In the focusing unit of a laser, a ring-shaped magnet drives a coil that carries a lens, and this plate holds the magnet on the beam's axis. The magnet is 46 mm across and 34 mm long, with a 14 mm bore for the 8 mm beam and two M4 threads at ±17 mm in its back. The coil moves in it with only 0.6 mm of air on each side, so the magnet must be centred far better than that. The plate fastens to the flat end of a base 62 mm wide, whose top lies 37 mm below the axis, by M5 threads at ±12 mm and 4 mm dowels at ±24 mm, all 60 mm below the axis. The unit stands on a floor 85 mm below. The coil pushes back with up to 24 N along the beam. 40 a year.

Centring comes first. The magnet sits in a round recess of 46.04 mm, 2 mm deep, which lets it shift only 0.02 mm from centre. The dowel holes are cut in the same face and the same set-up as the recess, so no second clamping adds an error. One dowel enters a hole, the other a slot that points at it, so a small difference in their distance does not force the plate.

The plate is milled from 6061, 10 mm thick and 62 mm wide like the base. With 24 N acting 60 mm above the screws, it bends by 24 × 60³ / (3 × 70,000 × 5,170) = 0.005 mm along the beam. It also leans by 24 × 60² / (2 × 70,000 × 5,170) = 0.00012 rad, which shifts the open end of the 34 mm long magnet by 0.004 mm across the beam. That does not matter beside the air gap.

It ends 28 mm above the axis, 5 mm beyond the magnet, and 10 mm clear of the floor. A 15 mm hole passes the beam. The M4 and M5 screws go in from the far side, where they can be reached with the magnet in place.

The part in CadQuery (millimetres):

```python
"""Coil plate."""

import cadquery as cq

BOTH = (-1, 1)
CLEAR = {3: 3.4, 4: 4.5, 5: 5.5, 6: 6.6, 8: 9}  # ISO 273 medium
LEAD_IN = 0.5
DOWEL_D = 4
DOWEL_HOLE = 7
DOWEL_SLOT = 5
CELL = 40
PLATE = 10
PLATFORM_Z = 2820
BEAM_Z = 3000
BASE_T = 15
UNDER = PLATFORM_Z + 2 * CELL - BEAM_Z
BENCH = UNDER + BASE_T
FOCUS_W = 62
REGISTER = 2
REGISTER_PLAY = 0.04
LENS_CLEAR = 15
MAGNET_SCREW = 17
MAGNET_D = 46
COIL_PLATE_TOP, COIL_PLATE_ROW, COIL_PLATE_SCREW, COIL_PLATE_DOWEL = 28, -60, 12, 24

bottom = BENCH + 10

# Sketch points are (z, x); the plate and its holes run towards +Y.
plate = (
    cq.Workplane("ZX")
    .moveTo((bottom + COIL_PLATE_TOP) / 2, 0)
    .rect(COIL_PLATE_TOP - bottom, FOCUS_W)
    .extrude(PLATE)
    .edges("|Y")
    .fillet(5)
    .pushPoints([(0, 0)])
    .circle((MAGNET_D + REGISTER_PLAY) / 2)
    .cutBlind(REGISTER)
)

# The hole locates; the slot points at it, so it clocks the piece whatever the dowels' distance.
plate = (
    plate.pushPoints([(COIL_PLATE_ROW, -COIL_PLATE_DOWEL)])
    .circle(DOWEL_D / 2)
    .cutBlind(DOWEL_HOLE)
    .pushPoints([(COIL_PLATE_ROW, COIL_PLATE_DOWEL)])
    .slot2D(DOWEL_SLOT, DOWEL_D, 90)
    .cutBlind(DOWEL_HOLE)
)

# 45 degree lead-ins on the register, the dowel hole and the slot
mouths = plate.faces("<Y").val().innerWires()
plate = plate.newObject(mouths).edges().chamfer(LEAD_IN)

plate = (
    plate.pushPoints([(0, 0)])
    .circle(LENS_CLEAR / 2)
    .cutThruAll()
    .pushPoints([(0, side * MAGNET_SCREW) for side in BOTH])
    .circle(CLEAR[4] / 2)
    .cutThruAll()
    .pushPoints([(COIL_PLATE_ROW, side * COIL_PLATE_SCREW) for side in BOTH])
    .circle(CLEAR[5] / 2)
    .cutThruAll()
)

result = plate
```
